When a leg trainer isn't in use, its corded handset should rest on the machine's central beam instead of the floor. Design the holder. It stands on the beam's flat steel top, 80 mm wide, which is the datum. The handset lies flat along the beam and is gripped at its waist, 36 wide and about 21 thick; its head is 48 wide and 26.4 thick. Two sponge pads do the gripping, each 20 long, 14 high and 11 thick, with their middles 14 above the beam. The housing's underside is 64 above the beam, and the handset has to be lifted in beneath it. The load is only the handset, its cord and the odd knock from a shoe. It is used indoors by people with weak hands. We build 3,000 machines a year.

Pads and waist set the width. With 52 mm inside, two 11 mm pads leave 30 for a 36 mm waist, so each sponge gives 3 mm and holds the handset without a catch. 

A U of 3 mm S235, laser-cut and bent twice, is enough, and it can be welded straight to the beam. Its inside bend radius equals the sheet. The walls stand 34 high. That covers the pads, which end at 21, and leaves 30 mm under the housing for the 26.4 mm head to come in over the top.

The strip is 24 long, so each 20 mm pad has 2 mm of steel beyond it at both ends. The upper corners of both walls are rounded to 3 mm because hands and shoes pass there. The part is tumbled, and powder coated with the frame after welding.

The part in FreeCAD (millimetres):

```python
"""Handset holder."""

import FreeCAD as App
import Part
from FreeCAD import Vector

HOLDER_L = 24
HOLDER_W = 58
HOLDER_H = 34
HOLDER_T = 3
HOLDER_R = 3


def rounded_block(width, bottom, radius):
    """A block as long as the holder, its two lower long edges rounded."""
    block = Part.makeBox(HOLDER_L, width, HOLDER_H, Vector(-HOLDER_L / 2, -width / 2, bottom))
    edges = [e for e in block.Edges
             if abs(e.CenterOfMass.x) < 1e-4 and abs(e.CenterOfMass.z - bottom) < 1e-4]
    return block.makeFillet(radius, edges)


outside = rounded_block(HOLDER_W, 0, 2 * HOLDER_T)
inside = rounded_block(HOLDER_W - 2 * HOLDER_T, HOLDER_T, HOLDER_T)
holder = outside.cut(inside)

# the corners at the top of both legs
corners = [e for e in holder.Edges
           if abs(e.CenterOfMass.z - HOLDER_H) < 1e-4
           and abs(abs(e.CenterOfMass.x) - HOLDER_L / 2) < 1e-4]
holder = holder.makeFillet(HOLDER_R, corners)

result = holder
Part.show(result)
```
